In a kart's jackshaft pulley this part carries the moving sheave, slides 12.3 mm and twists 20° on a 31.9 mm post. Heights are from the sheave's back face, where the sheave has a 45.2 mm hole and three screw holes at radius 38 mm. At rest the part stands on a spacer 12.5 mm below; at full travel it stops under a cam hub 35 mm above. It holds a bronze bush, 38.06 mm outside and 32 mm long, and three slide pads at radius 41.2 mm. These meet the cam's ramps, of 220 mm lead, at 26.4 mm, each with up to 390 N sideways and 460 N down. The ramps' lowest tips are at 21.5 mm. A coil spring of 4 mm wire, 53 mm inside and 61 mm outside, presses on the part and needs its end held at radius 29.1 mm in a choice of three windings. Mass counts; 30,000 a year.

Hub, deck and three towers in one light piece point to die-cast A380, with the bore, holes and threads machined. The hub's 45 mm end, which centres the sheave, has no draft and is turned too.

The deck that carries the spring is 8.5 mm above the datum. At full travel it reaches 20.8 mm and passes under the cam's tips with 0.7 mm to spare. It is 5 mm thick, with a rim and three 12 mm bosses below for the sheave and its M6 screws.

The hub runs from −12.5 to 22.7 mm, so both end stops fall on it. Its 38 mm bore grips the bush with 0.06 mm, and its 47 mm outside clears the coil.

The towers are cut to a helix parallel to the ramps, so each pad is backed over its whole length. A cored hole locates the pad for gluing. The towers' backs lean 12°, which makes them widest at the root, where the side load bends them most.

Three countersunk 5 mm holes, 18° apart, set the spring's winding.

The part in CadQuery (millimetres):

```python
"""Cam follower; z = 0 lies 11 mm below the sheave's back face, which is at SEAT_Z."""

import cadquery as cq
from math import asin, cos, degrees, hypot, radians, sin, tan

FLANK = 13  # half the angle of the grooves and of the seated belt
LOW_DRIVEN = 90
HIGH = 65.5
SPARE = 1
TAPER = tan(radians(FLANK))
DRIVEN_TRAVEL = 2 * (LOW_DRIVEN - HIGH) * TAPER + SPARE
SHEET = 2.5
BOSS_Z = 8.5
FIXED_Z = 3.5  # the spacer lies on the fixed sheave, this far below z = 0
SPACER_T = 2
CAM_D = 89.6
CAM_TOP = 66
TANG_HOLE_D = 5
CAM_UNDER = 60
LEAD = 220
TIP_AT = 10
TIP_Z = 32.5
DECK_Z, TOWER_END, TOWER_LEAN = 19.5, 38, 12
SCREW_AT, SCREW_R, SCREW_D, SCREW_MOUTH_D = 56, 38, 6, 8
SCREW_BOSS_D = 12
WALL, DECK_T, DRAFT, FOLLOWER_HUB_D, PILOT_D = 3.5, 5, 1.5, 47, 45
TOWER_START, TOWER_TOP, TOWER_INSIDE = 0, 39.5, 37.3
BUTTON_AT = 18
BUTTON_R = 41.2
BUTTON_T = 3.5
PEG_D, PEG_L = 3, 6
BEARING_D = 38
COIL_R = 28.5
COIL_TURNS, COIL_LIFT, TANG_BEND, TANG_SINK_D = 4, 2.4, 6, 8  # the bends of the tangs sit in countersinks
WIND_STEP = 18
KEY_L = 20
SEAT_Z = BOSS_Z + SHEET
CAM_HUB_Z = CAM_TOP - KEY_L
FOLLOWER_END, FOLLOWER_TOP = SPACER_T - FIXED_Z, CAM_HUB_Z - DRIVEN_TRAVEL
COIL_PITCH = (CAM_UNDER - DECK_Z - 2 * COIL_LIFT) / COIL_TURNS
COIL_RISE = degrees(asin(COIL_PITCH / hypot(COIL_PITCH, radians(360) * COIL_R)))
TANG_REACH = TANG_BEND * (1 - sin(radians(COIL_RISE)))
TANG_R = hypot(COIL_R, TANG_REACH)
TANG_TURN = degrees(asin(TANG_REACH / TANG_R))
TANG_AT = 2 * TANG_TURN
SETTINGS = [TANG_AT + k * WIND_STEP for k in (-1, 0, 1)]


def polar(r, angle):
    return r * cos(radians(angle)), r * sin(radians(angle))


def outline(corners):
    """A face through corners (x, y) or (x, y, radius)."""
    points = [c[:2] for c in corners]
    flat = cq.Sketch().polygon(points + points[:1])
    for c in corners:
        if len(c) > 2:
            flat = flat.vertices(cq.selectors.NearestToPointSelector((c[0], c[1], 0))).fillet(c[2]).reset()
    return flat


def turned(*corners):
    """A body of revolution through corners (r, z) or (r, z, radius)."""
    return cq.Workplane("XZ").placeSketch(outline(corners)).revolve(360, (0, 0, 0), (0, 1, 0))


def about_z(body, angle):
    return body.rotate((0, 0, 0), (0, 0, 1), angle)


def ramp_z(angle):
    return TIP_Z + (angle - TIP_AT) * LEAD / 360


def helical(r0, r1, start, end, low, high):
    """A strip along the cam's ramp from angle start to end, between low and high above it."""
    path = cq.Wire.makeHelix(LEAD, ramp_z(end) - ramp_z(start), r0, center=cq.Vector(0, 0, ramp_z(start)))
    strip = (
        cq.Workplane("XZ")
        .moveTo(r0, ramp_z(start) + low)
        .rect(r1 - r0, high - low, centered=False)
        .sweep(path, isFrenet=True)
    )
    return about_z(strip, start)


def tooth(inside, start, end, root, tip):
    """A piece of the cam's ring between two angles, drafted from its root to its tip."""
    lean = abs(tip - root) * tan(radians(DRAFT))
    return (
        cq.Workplane("XY", origin=(0, 0, root))
        .polyline([(0, 0), polar(CAM_D, start), polar(CAM_D, end)])
        .close()
        .extrude(tip - root, taper=2 * DRAFT)
        .intersect(turned((inside, root), (CAM_D / 2, root), (CAM_D / 2 - lean, tip), (inside + lean, tip)))
    )


def button_peg(gap):
    """The peg of a button, or with a gap for glue its cored hole."""
    length = PEG_L + 6 * gap
    foot = cq.Vector(*polar(BUTTON_R, BUTTON_AT), ramp_z(BUTTON_AT) - BUTTON_T / 2 - length)
    return cq.Workplane(obj=cq.Solid.makeCone(PEG_D / 2 - 0.2 + gap, PEG_D / 2 + gap, length, foot))


def follower_casting():
    rim, hub, under = CAM_D / 2, FOLLOWER_HUB_D / 2, DECK_Z - DECK_T
    body = turned((0, FOLLOWER_END), (PILOT_D / 2, FOLLOWER_END), (PILOT_D / 2, SEAT_Z), (hub, SEAT_Z), (hub + 0.4, under, 1.5), (rim - WALL - 0.4, under, 1.5),
                  (rim - WALL, SEAT_Z), (rim + 0.3, SEAT_Z), (rim, DECK_Z), (hub, DECK_Z, 1.5), (hub - 0.6, FOLLOWER_TOP), (0, FOLLOWER_TOP))
    boss = SCREW_BOSS_D / 2
    screw_boss = turned(
        (0, SEAT_Z), (boss - 0.4, SEAT_Z), (boss, under, 0.7), (boss + 0.7, under), (0, DECK_Z - 1)
    ).translate((*polar(SCREW_R, SCREW_AT), 0))

    # the back of the tower leans
    back = cq.Workplane("XY").box(200, 200, 100, centered=(True, True, False)).rotate((0, 0, 0), (1, 0, 0), 90 + TOWER_LEAN)
    back = about_z(back, TOWER_END).translate((0, 0, DECK_Z))
    tower = (
        tooth(TOWER_INSIDE, TOWER_START, TOWER_END, DECK_Z, TOWER_TOP)
        .cut(helical(TOWER_INSIDE - 2, rim + 2, TOWER_START - 2, TOWER_END, -BUTTON_T, TIP_Z))
        .cut(button_peg(0.05))
        .intersect(back)
    )

    for angle in (0, 120, 240):
        body = body.union(about_z(screw_boss, angle))
    for angle in (0, 120, 240):
        body = body.union(about_z(tower, angle))
    return (
        body.edges("%CIRCLE")
        .filter(lambda e: abs(e.radius() - TOWER_INSIDE) < 0.01)
        .fillet(1.5)
    )


deck = cq.Workplane("XY", origin=(0, 0, DECK_Z))

follower = (
    follower_casting()
    .copyWorkplane(cq.Workplane("XY", origin=(0, 0, TOWER_TOP)))
    .pushPoints([(0, 0)])
    .hole(BEARING_D)
    .copyWorkplane(deck)
    .polarArray(SCREW_R, SCREW_AT, 360, 3)
    .cskHole(SCREW_D, SCREW_MOUTH_D, 90)  # tapped M6
    .copyWorkplane(deck)
    .pushPoints([polar(TANG_R, a) for a in SETTINGS])
    .cskHole(TANG_HOLE_D, TANG_SINK_D, 90)
)

result = follower
```
